A mast of 60 x 40 mm box tube with a 3 mm wall carries a screen and a laser scanner above a warehouse truck. It has to be removable as a unit, so it needs a foot. The foot stands on a steel plate with four M10 threads, 170 mm apart across the truck and 96 mm along it. From the centre of that pattern, the mast stands 33 mm toward the front, its 60 mm side across. Cables rise into it through a 48 x 30 mm opening in the plate, right under the tube.

A lid surrounds the foot, with its top 10 mm above the plate, and people put things down on it, so nothing but the mast should rise above it. The free space is 222 mm wide and runs 72 mm to the front and 74 mm to the rear. Somebody may push the mast with 300 N, 1.04 m up. 200 a year.

The push makes 300 x 1.04 = 312 N m at the foot. A flat 10 mm plate takes that and ends level with the lid. It is S235, laser-cut to 216 x 142 mm, and the tube is welded on top.

When the mast is pushed forward, the foot tips about its front edge and the rear bolts hold it 119 mm away, with 2.6 kN. They pull 61 mm behind the tube's rear wall and bend the plate with 160 N m. Over the 216 mm width that is 44 MPa.

The four M10 holes are countersunk, so the heads end flush with the lid. The cable window repeats the 48 x 30 mm opening below. It is smaller than the tube's bore, so the cables don't rub on the tube's cut end. Tumbling takes the sharp edge off the plate before it is coated.

CAD program (build123d, mm):

```python
"""Post foot."""

from functools import cache
from build123d import *

CLEAR = {3: 3.4, 4: 4.5, 5: 5.5, 6: 6.6, 8: 9, 10: 11}
POST_Y = -170
FOOT_SIZE, FOOT_Y, FOOT_BOLTS, FOOT = (216, 142), -137, (170, 96), 10


def grid(across, along, centre=(0, 0)):
    return [(centre[0] + i * across / 2, centre[1] + j * along / 2) for i in (1, -1) for j in (1, -1)]


def windows(width, height, radius, *centres):
    """Rounded windows in the open sketch."""
    with Locations(*centres):
        RectangleRounded(width, height, radius, mode=Mode.SUBTRACT)


def rod(diameter, start, way, length, mode=Mode.ADD):
    """A cylinder in the open part, from start along way."""
    with Locations(Plane(start, z_dir=way)):
        Cylinder(diameter / 2, length, align=(Align.CENTER, Align.CENTER, Align.MIN), mode=mode)


def bore(diameter, start, way, depth):
    rod(diameter, start, way, depth, Mode.SUBTRACT)


def sunk(size, start, way, depth):
    """A clearance hole, countersunk for ISO 10642."""
    bore(CLEAR[size], start, way, depth)
    with Locations(Plane(start, z_dir=way)):
        Cone(1.12 * size, 0, 1.12 * size, align=(Align.CENTER, Align.CENTER, Align.MIN), mode=Mode.SUBTRACT)


@cache
def make_post_foot():
    with BuildPart() as foot:
        with BuildSketch():
            RectangleRounded(*FOOT_SIZE, 4)
            windows(48, 30, 8, (0, POST_Y - FOOT_Y))
        extrude(amount=FOOT)
        for x, y in grid(*FOOT_BOLTS):
            sunk(10, (x, y, FOOT), (0, 0, -1), FOOT)
    return foot.part


result = make_post_foot()
```
